Each of the two cords that bend an inflatable arm's elbow ends at a small fitting on the forearm; four are needed a year. The fitting sits on a cloth band 12 mm wide, whose outside is curved to 48.4 mm radius about a line in the arm's middle plane. The cord, 1.2 mm braided aramid, runs 24 mm to one side of the arm's middle plane and pulls with up to 50 N. It is tied in a loop that must turn freely as the elbow bends through 114 degrees. People touch this part of the arm, and one design should serve both sides.

A loop that turns needs a round eye with no edge to fray it. I make the bore 3 mm and round both its rims by 1 mm. The lug is 3 mm thick with 1.8 mm of wall round the bore, so 50 N puts about 5 MPa on it. The taut loop closes on its knot in front of the lug, so it also bends over the lug's outer edges, which would fray it if they were square. I round them by 0.7 mm on both sides; the stress stays at about 5 MPa.

The eye's centre sits only 4.5 mm above the cloth, because a taller one would tip the fitting more. Below it the lug spreads into a curved foot, 1.5 mm thick and 10 mm wide, which keeps 1 mm from each edge of the band and follows its radius over 28 degrees. Cement alone could peel, so four 1.2 mm holes let the foot be sewn down as well.

I print it in PA12 powder, which needs no support under the curved foot, and tumble it smooth for the cord. It is the same fore and aft, so turning it round fits it to the other side.

The model, in CadQuery:

```python
"""Anchor eye. A strand is tied through it in a loop, which turns in the eye as the elbow bends.
x = 0 is the middle of the band's width and y = 0 the arm's middle plane; z = 0 lies 4.9 above the line that the band is curved about."""

import math
import cadquery as cq

FILM = 0.4
SEAM_ANGLE = 84  # a filled skin is an arc of twice this angle, and meets its twin in a slight ridge
WELD_GAP = 0.1  # between films that lap
BAND_HALF = 47
BAND = 0.5  # coated cloth
ANCHOR_BAND = (164, 176)
STRAND_Y = 24  # each strand from the middle plane, across the elbow
FOOT_T, FOOT_ANGLE, FOOT_RIM = 1.5, 28, 1  # what is sewn to a band: thickness, arc, and distance from the band's edges
STITCH_HOLE, STITCH_ANGLE = 1.2, 20  # two rows, this far apart
EYE_T, EYE_BORE, EYE_WALL = 3, 3, 1.8  # anchor eye
EYE_EDGE = 0.7  # radius on the lug's outer edges, which the taut loop bends over


def sin(angle):
    return math.sin(math.radians(angle))


def cos(angle):
    return math.cos(math.radians(angle))


SKIN_R = BAND_HALF / sin(SEAM_ANGLE)  # under a band
SKIN_Z = -SKIN_R * cos(SEAM_ANGLE)  # its centre


def band_radius(layers):
    """Of what lies on a skin, over so many bands."""
    return SKIN_R + FILM + WELD_GAP + layers * (BAND + WELD_GAP)


def on_band(layers, y):
    """Height of the outermost of so many bands, so far from the middle plane."""
    return SKIN_Z + math.sqrt(band_radius(layers) ** 2 - y ** 2)


def sewn_foot(span, layers):
    """A curved foot with two rows of stitch holes, under a strand; x = 0 is the middle of its band."""
    radius, length = band_radius(layers), span[1] - span[0] - 2 * FOOT_RIM
    lean = math.degrees(math.asin(STRAND_Y / radius))
    foot = (
        laid_arc(radius, FOOT_T, length, FOOT_ANGLE)
        .edges().filter(lambda e: abs(e.Length() - FOOT_T) < 0.01)
        .fillet(FOOT_T)
    )
    stitches = (
        cq.Workplane("XY", origin=(0, 0, radius - FOOT_T))
        .pushPoints([(-length / 4, 0), (length / 4, 0)])
        .circle(STITCH_HOLE / 2)
        .extrude(3 * FOOT_T)
    )
    for way in (-1, 1):
        foot = foot.cut(stitches.rotate((0, 0, 0), (1, 0, 0), way * STITCH_ANGLE / 2))
    return foot.rotate((0, 0, 0), (1, 0, 0), -lean).translate((0, 0, SKIN_Z))


ANCHOR_Z = on_band(1, STRAND_Y) + FOOT_T + EYE_BORE


def standing(top, radius, half, thick, layers):
    """A lug on a foot: round about a cross hole at height top, and spreading to its base."""
    base = on_band(layers, STRAND_Y + thick / 2)
    # the straight sides touch the round this far above its middle
    touch = math.degrees(math.acos(radius / math.hypot(half, top - base)) - math.atan2(top - base, half))
    lug = (
        cq.Workplane("XZ", origin=(0, STRAND_Y + thick / 2, 0))
        .moveTo(-half, base)
        .lineTo(half, base)
        .lineTo(radius * cos(touch), top + radius * sin(touch))
        .threePointArc((0, top + radius), (-radius * cos(touch), top + radius * sin(touch)))
        .close()
        .extrude(thick)
    )
    under = (
        cq.Workplane("YZ", origin=(-2 * half, 0, SKIN_Z))
        .circle(band_radius(layers) + FOOT_T / 2)
        .extrude(4 * half)
    )
    return lug.cut(under)


def laid_arc(radius, thick, length, angle):
    """A strip laid round the x axis, over the top: here the foot."""
    return (
        cq.Workplane("XY")
        .moveTo(0, radius + thick / 2)
        .rect(length, thick)
        .revolve(angle, (0, 0, 0), (1, 0, 0))
        .rotate((0, 0, 0), (1, 0, 0), 90 - angle / 2)
    )


bore = (
    cq.Workplane("XZ", origin=(0, STRAND_Y + EYE_T / 2, ANCHOR_Z))
    .circle(EYE_BORE / 2)
    .extrude(EYE_T)
)

eye = (
    standing(ANCHOR_Z, EYE_BORE / 2 + EYE_WALL, EYE_BORE + FOOT_RIM, EYE_T, 1)
    .edges("%CIRCLE").fillet(EYE_EDGE)  # runs on down the lug's straight sides
    .union(sewn_foot(ANCHOR_BAND, 1))
    .cut(bore)
    .edges("%CIRCLE").filter(lambda e: abs(e.radius() - EYE_BORE / 2) < 0.01 and e.IsClosed())
    .fillet(EYE_T / 3)
)

result = eye
```
